The battery of a robot vacuum sits in a well in its belly, and this part closes the well. Datum: the well's middle, on the belly's surface; x across the robot, y rearward, z up.

The well's opening is 137 x 39.4 mm. The pack, 135 x 38 mm and 0.4 kg, has long edges rounded to 9 mm, and its underside is at z 1.5; two foam pads fill that gap. The belly has bosses for two 2.9 mm screws at x ±77, y −8.5.

Outside, another cover starts at y 23.5. The rigid arms of the side brushes pass 2.4 mm below the belly at the front corners, so nothing may hang lower there. On a door threshold, the robot's whole weight, 32 N, can rest on this part and slide along it. Batteries are changed every few years, with a screwdriver. Plan for 60,000 a year.

With 2.4 mm of room below the belly, the door has to be a thin flat plate: 2 mm of ABS, injection moulded, with the screw heads sunk flush so that no threshold catches them. The plate's own front edge would catch too if it were left square, as a step 2 mm below the belly. So it has a ramp on its underside, 1.5 mm high and 3 mm long in the direction of travel. The ramp is carried round both front corners and steepens there until it meets the sides, clear of the screw heads. It leaves a blunt edge of 0.5 mm, low enough to ride up on a threshold's rounded edge.

It measures 164 x 45 mm. That covers the well's long edges by 2.8 mm each and leaves 13.5 mm at the ends for the screws. The corners are rounded to 8 mm.

If 32 N rests on the middle of the 39.4 mm span, a strip as wide as the span sees 32 × 39.4 / 4 / (39.4 × 2² / 6) = 12 MPa, well under ABS's yield.

Two ribs, 133 mm long, 1.5 thick and 5 high, stiffen the plate lengthwise and find the well when the door is fitted. They stand in the space that the pack's rounded edges leave free, so they cost no height.

The model, in FreeCAD:

```python
"""Battery door.

The origin is on the floor under the robot's centre; the middle of the well, on the belly's surface, is at (0, -73.5, 11).
"""

import math

import FreeCAD as App
import Part
from FreeCAD import Vector

SIDES = (1, -1)  # right, left
WALL = 2
DRAFT = 1
CLEAR = {2.2: 2.5, 2.9: 3.3}
SUNK = {2.2: 3.8, 2.9: 5.5}  # countersunk heads, ISO 7050
RIB = 1.5
BELLY_Z = 11
PACK_L, PACK_W, PACK_Y = 135, 38, -73.5  # eight 18650 cells, 4S2P
DOOR_SCREWS = [(s * 77, -82) for s in SIDES]
RAMP_L, RAMP_H = 3, 1.5  # under the front edge, so that no threshold catches it


def rounded_rect(x0, x1, y0, y1, r, z):
    """The outline of a rectangle with round corners, at height z."""
    k = r * (1 - math.sqrt(0.5))
    edges = [
        Part.LineSegment(Vector(x0 + r, y0, z), Vector(x1 - r, y0, z)),
        Part.Arc(Vector(x1 - r, y0, z), Vector(x1 - k, y0 + k, z), Vector(x1, y0 + r, z)),
        Part.LineSegment(Vector(x1, y0 + r, z), Vector(x1, y1 - r, z)),
        Part.Arc(Vector(x1, y1 - r, z), Vector(x1 - k, y1 - k, z), Vector(x1 - r, y1, z)),
        Part.LineSegment(Vector(x1 - r, y1, z), Vector(x0 + r, y1, z)),
        Part.Arc(Vector(x0 + r, y1, z), Vector(x0 + k, y1 - k, z), Vector(x0, y1 - r, z)),
        Part.LineSegment(Vector(x0, y1 - r, z), Vector(x0, y0 + r, z)),
        Part.Arc(Vector(x0, y0 + r, z), Vector(x0 + k, y0 + k, z), Vector(x0 + r, y0, z)),
    ]
    return Part.Wire([e.toShape() for e in edges])


def pane(w, h, x, y, z):
    """The outline of a rectangle centred on (x, y), at height z."""
    corners = [(-1, -1), (1, -1), (1, 1), (-1, 1), (-1, -1)]
    return Part.makePolygon([Vector(x + i * w / 2, y + j * h / 2, z) for i, j in corners])


def rib(w, h, x, y, z0, z1):
    """A rib that stands on z0 and narrows by the draft up to z1."""
    slim = 2 * (z1 - z0) * math.tan(math.radians(DRAFT))
    return Part.makeLoft([pane(w, h, x, y, z0), pane(w - slim, h - slim, x, y, z1)], True, True)


def countersinks(shape, points, screw, face, back):
    """Clearance holes whose screws end flush with the underside."""
    sink = (SUNK[screw] - CLEAR[screw]) / 2
    for x, y in points:
        base = Vector(x, y, face)
        shape = shape.cut(Part.makeCylinder(CLEAR[screw] / 2, back - face, base))
        shape = shape.cut(Part.makeCone(SUNK[screw] / 2, CLEAR[screw] / 2, sink, base))
    return shape


sole = BELLY_Z - WALL
plate = Part.Face(rounded_rect(-82, 82, -96, -51, 8, sole + RAMP_H)).extrude(Vector(0, 0, WALL - RAMP_H))
ramp = Part.makeLoft([rounded_rect(-82, 82, y, -51, 8, z) for y, z in ((-96, sole + RAMP_H), (RAMP_L - 96, sole))], True, True)  # the ramp runs out at the sides
ribs = [rib(PACK_L - 2, RIB, 0, PACK_Y + s * (PACK_W / 2 - 0.6), BELLY_Z, BELLY_Z + 5) for s in SIDES]
door = plate.fuse(ramp).multiFuse(ribs).removeSplitter()
door = countersinks(door, DOOR_SCREWS, 2.9, sole, BELLY_Z)

result = door
Part.show(result)
```
